- Purpose: stop the back of a 1.2 m wide loader bucket from bowing between its hinge ears and its ends.
- Datum: bucket hinge axis; u forward, v up. The part sits at 208 mm each side of the middle.
- Bucket back: 8 mm sheet, rear face straight from (61, −88) up to (125, 255), then leaning back to (74, 344).
- A cross rail stands behind the top of the back, its front face at u = 68, from v = 255 to 346.
- The machine pushes with up to 13.4 kN; about 18% of it falls on the strip of back that each part supports.
- Hinge pin fittings reach 185 mm from the middle.
- Abrasive mud, outdoors.
- 80 a year.

Each rib gets about 2.4 kN, spread over the height of the back. Between the heel and the rail that is a beam of some 343 mm: 2.4 kN × 343 ÷ 8 = 103 N m.

I cut it from 8 mm S355 by laser and weld it on edge. At the middle of that beam it is 38 mm deep, so by itself, without the sheet's help, it sees 103,000 ÷ 1,925 mm³ = 54 MPa.

The front edge follows the back from v = −50 round the bend and up to v = 332, so the bend is held too. The upper rear edge lies flat against the rail for 77 mm and ties rail and back together. Downward it tapers to about 26 mm, since the bending falls off toward the heel, and its lower rear corner is rounded to 15 mm.

The model, in CadQuery:

```python
"""Bucket rib."""

from math import atan2, cos, degrees, radians, sin
import cadquery as cq


def toward(start, length, angle):
    return start[0] + length * cos(radians(angle)), start[1] + length * sin(radians(angle))


BUCKET_SIDE_T = 8
SHELL_R = 15
SOLE = -88
HEEL, CROOK, CREST = (61, SOLE), (125, 255), (74, 344)
RAIL_U = 68


def on_back(v):
    """The point of the bucket's back at height v."""
    return HEEL[0] + (CROOK[0] - HEEL[0]) * (v - HEEL[1]) / (CROOK[1] - HEEL[1]), v


BACK_TOP = [CROOK, toward(CREST, 14, degrees(atan2(CROOK[1] - CREST[1], CROOK[0] - CREST[0]))), (RAIL_U, CREST[1] - 12), (RAIL_U, CROOK[1])]
FOOT = (RAIL_U - 22, -30)


def make_bucket_rib():
    return (
        cq.Workplane("YZ")
        .polyline([on_back(-50), *BACK_TOP, FOOT])
        .close()
        .extrude(BUCKET_SIDE_T)
        .edges(cq.selectors.NearestToPointSelector((BUCKET_SIDE_T / 2, *CROOK)))
        .fillet(SHELL_R)
        .edges(cq.selectors.NearestToPointSelector((BUCKET_SIDE_T / 2, *FOOT)))
        .fillet(15)
    )


result = make_bucket_rib()
```
